This part holds the working parts of a self-closing tap's valve and screws into the tap's body from above. Heights run from the body's top face, 29.5 mm across. Going down, the body offers a 25 mm bore for 3 mm, an M24 x 1 thread to 11 mm, an outlet chamber to 25 mm and a 22 mm bore to 30 mm, with the inlet below. A damper sleeve with an M18 x 1 internal thread, 8 mm deep, must seat at -30. A 5.95 mm push rod runs through the middle and pulls a 12 mm rubber washer up to close at -38. Above, a stop bush with a 16.8 mm flange and a 12 mm long M12 x 1 stud is set between +3 and +11, and a cap of 25 mm bore comes down over everything to +6. It passes 5 L/min at up to 8 bar and 65 °C, and is unscrewed with a spanner. Yearly need: 20,000.

Every feature but the ports and flats is round, so it is turned from CW617N brass bar and plated. Seat, rod guide and glands are cut in one chucking, which keeps the washer square to its seat.

The seat bore is 8 mm. Round the rod that leaves 22 mm² for 5 L/min, while 8 bar on the 9 mm seat edge adds only 51 N to the push. The edge is 0.35 mm wide, to bite into the rubber.

Four 5 mm ports at -21.5 lead to the outlet chamber with 79 mm². O-rings of 1.5 mm cord seal above and below them, in glands that squeeze them by 20%. The one on the moving rod is squeezed by 13%, for less friction.

The head is 24.5 mm across, 0.25 mm clear of the cap all round. Its four flats, 21 mm across, leave 2 mm of wall beside the bush's 17 mm pocket. A 29 mm flange stops the part on the body.

The part in CadQuery (millimetres):

```python
"""Cartridge body."""

from math import radians, tan
import cadquery as cq

BRIDGE_TOP = -25
BRIDGE_LOW = -30
SEAL_BORE = 25
LAND_BORE = 22
FINE = 1  # pitch of all the large metric threads
CARTRIDGE_THREAD, SLEEVE_THREAD, BUSH_THREAD = 24, 18, 12
RELIEF_W, RELIEF_DEPTH, THREAD_LEAD, BREAK = 1.5, 0.7, 0.7, 0.3
GLAND = 1.2
SLIDING_GLAND = 1.3
GLAND_W = 2.2
BORE_LEAD, LEAD_ANGLE = 0.6, 30  # lead-in at the mouth of a bore that takes an O-ring
FLANGE_D, FLANGE_T, FLANGE_R = 29, 2.3, 1.2
HEAD_D = 24.5
FLATS_AF = 21
FLATS_Z = 3.5
FLATS_R = 1.5
HEAD_TOP, THREAD_END, WAIST_D, LAND_D = 16.5, -10, 17, LAND_BORE - 0.1
LAND_RING_Z, SPIGOT_END, SEAT_Z = -27.8, -37, -38
SEAT_BORE, SEAT_D, SEAT_FOOT, SEAT_EDGE = 8, 9, 11.5, 0.15
PORT_D, PORT_Z, PORTS = 5, -21.5, 4
POCKET_D, BUSH_TAP, BUSH_DRILL = 17, -9.5, -11
GUIDE_D, GUIDE_END, ROD_RING_Z = 6, -18, -14.5  # the rod's lower guide; the stop bush is its upper one
CAP_Z = 14
CAP_DEPTH = 11
STROKE, LONGEST = 6, 8  # set by the stop bush, 1 mm a turn: at 3 bar the water runs 2.4 s at 3 mm, 5 s at 6 and 6.9 s at 8
BUSH_FLANGE = 4
BUSH_NECK = 10
ROD_D = GUIDE_D - 0.05
CEILING_Z = CAP_Z + CAP_DEPTH
SPRING_L = BUSH_NECK + STROKE
BUSH_Z = CEILING_Z - SPRING_L - BUSH_FLANGE
POCKET_Z = BUSH_Z + STROKE - LONGEST  # the bush lands here at the longest stroke


def section(*outlines):
    """Half section of a round piece, from (diameter, height) corners."""
    return cq.Workplane("XZ").polyline([(d / 2, z) for outline in outlines for d, z in outline]).close()


def spigot(d, shoulder, end, relief=RELIEF_W):
    """Outline of a male thread from its shoulder to its end, with relief and chamfers."""
    way, root = (1 if end > shoulder else -1), d - 2 * RELIEF_DEPTH
    return [(root, shoulder), (root, shoulder + way * relief), (d, shoulder + way * relief),
            (d, end - way * THREAD_LEAD), (d - 2 * THREAD_LEAD, end)]


LEAD_OUT = 2 * BORE_LEAD * tan(radians(LEAD_ANGLE))
TOP_GLAND_D, LAND_GLAND_D, ROD_GLAND_D = SEAL_BORE - 2 * GLAND, LAND_BORE - 2 * GLAND, ROD_D + 2 * SLIDING_GLAND
SEAT_LIP = [(SEAT_FOOT, SPIGOT_END), (SEAT_D, SEAT_Z)]
SEAT_MOUTH = [(SEAT_BORE + 2 * SEAT_EDGE, SEAT_Z), (SEAT_BORE, SEAT_Z + SEAT_EDGE)]
GUIDE_CONE = (SEAT_BORE - GUIDE_D) / 2 * tan(radians(31))  # left by the drill's point
POCKET = [(POCKET_D + LEAD_OUT, HEAD_TOP), (POCKET_D, HEAD_TOP - BORE_LEAD), (POCKET_D, POCKET_Z), (BUSH_THREAD, POCKET_Z)]
BUSH_PILOT = BUSH_THREAD - FINE

head = [(HEAD_D - 2 * BREAK, HEAD_TOP), (HEAD_D, HEAD_TOP - BREAK),
        (HEAD_D, FLANGE_T), (FLANGE_D, FLANGE_T), (FLANGE_D, BREAK), (FLANGE_D - 2 * BREAK, 0)]
neck = [(TOP_GLAND_D, 0), (TOP_GLAND_D, -GLAND_W), (CARTRIDGE_THREAD, -GLAND_W),
        (CARTRIDGE_THREAD, THREAD_END + THREAD_LEAD), (CARTRIDGE_THREAD - 2 * THREAD_LEAD, THREAD_END)]
land = [(WAIST_D, THREAD_END), (WAIST_D, BRIDGE_TOP), (LAND_D, BRIDGE_TOP),
        (LAND_D, BRIDGE_LOW + BREAK), (LAND_D - 2 * BREAK, BRIDGE_LOW)]
bore = [*SEAT_MOUTH, (SEAT_BORE, GUIDE_END - GUIDE_CONE), (GUIDE_D, GUIDE_END), (GUIDE_D, BUSH_DRILL),
        (BUSH_PILOT, BUSH_DRILL), (BUSH_PILOT, BUSH_TAP), (BUSH_THREAD, BUSH_TAP), *POCKET[::-1]]

cartridge = (
    section(head, neck, land, spigot(SLEEVE_THREAD, BRIDGE_LOW, SPIGOT_END), SEAT_LIP, bore)
    .revolve(360, (0, 0, 0), (0, 1, 0))
    .edges("%CIRCLE").edges(cq.selectors.RadiusNthSelector(-1)).edges(">Z")
    .fillet(FLANGE_R)
)

land_ring = (
    cq.Workplane("XY", origin=(0, 0, LAND_RING_Z))
    .circle(LAND_BORE / 2).circle(LAND_GLAND_D / 2)
    .extrude(GLAND_W / 2, both=True)
)
rod_ring = (
    cq.Workplane("XY", origin=(0, 0, ROD_RING_Z))
    .circle(ROD_GLAND_D / 2)
    .extrude(GLAND_W / 2, both=True)
)
cartridge = cartridge.cut(land_ring).cut(rod_ring)

# four spanner flats, rounded at their feet
flat = (
    cq.Workplane("XY")
    .box(HEAD_D, 2 * HEAD_D, HEAD_TOP)
    .edges("|Y").fillet(FLATS_R)
    .translate(((FLATS_AF + HEAD_D) / 2, 0, FLATS_Z + HEAD_TOP / 2))
)
for i in range(4):
    cartridge = cartridge.cut(flat.rotate((0, 0, 0), (0, 0, 1), 90 * i))

port = cq.Workplane("YZ", origin=(0, 0, PORT_Z)).circle(PORT_D / 2).extrude(LAND_D / 2, both=True)
for i in range(PORTS // 2):
    cartridge = cartridge.cut(port.rotate((0, 0, 0), (0, 0, 1), 360 / PORTS * i))

result = cartridge
```
